- Four of these carry the upper deck of a small handling machine above its base plate.
- The base's top face and the deck's underside are parallel, 410 mm apart.
- At the lower end, an M8 screw on the post's axis reaches 13.5 mm in. At the upper end another reaches 12 mm in.
- Each post carries 25 N of weight. The arm under the deck starts and stops, which adds 8 N sideways at the top of each post.
- The deck should move less than 0.2 mm under that force.
- The arm swings past: keep within a square of 34 × 34 mm about the axis.
- Dry indoor air.
- 480 a year.

Stiffness decides here, not strength. A stock 30 × 30 mm slot profile in 6063 needs only sawing and tapping, and stays within the 34 mm square.

Its second moment of area is about 30,000 mm⁴. Taken as a cantilever, the worst case, the top moves 8 × 410³ / (3 × 70,000 × 30,000) = 0.09 mm, under half the limit.

The length is 410 mm, sawn square, since the ends set the deck's height and level. The profile's core hole is 6.75 mm, the tapping size for M8, and threaded 18 mm deep at each end. That takes the 13.5 mm screw with room to spare. One central screw at each end needs no brackets, so nothing projects toward the arm. Black anodising finishes it.

The model, in CadQuery:

```python
"""Upright."""

import math
import cadquery as cq

BASE_T = 15
UPRIGHT_W = 30
TOP_Z = 425
PITCH = {1.6: 0.35, 2: 0.4, 2.5: 0.45, 3: 0.5, 4: 0.7, 5: 0.8, 6: 1, 8: 1.25}


def sin(angle):
    return math.sin(math.radians(angle))


def cos(angle):
    return math.cos(math.radians(angle))


def upright_section():
    """Slot profile 30 x 30, slot 8."""
    half = UPRIGHT_W / 2
    flank = [(4, half), (4, half - 2), (8.5, half - 2), (8.5, half - 4.5), (4, 6)]
    side = [(half - 1, half)] + flank + [(-x, y) for x, y in reversed(flank)] + [(1 - half, half)]
    return [(round(x * cos(a) - y * sin(a), 3), round(x * sin(a) + y * cos(a), 3)) for a in (0, 90, 180, 270) for x, y in side]


def upright_hollows():
    low, high = 10, UPRIGHT_W / 2 - 1.5
    return cq.Workplane("XY").rarray(low + high, low + high, 2, 2).rect(high - low, high - low)


length = TOP_Z - BASE_T
result = (
    cq.Workplane("XY")
    .polyline(upright_section())
    .close()
    .extrude(length)
    .cut(upright_hollows().extrude(length))
    .faces(">Z")
    .workplane(origin=(0, 0, length))
    .hole(8 - PITCH[8])
    .faces(">Z")
    .workplane(origin=(0, 0, length))
    .hole(8, 18)
    .faces("<Z")
    .workplane(origin=(0, 0, 0))
    .hole(8, 18)
)
```
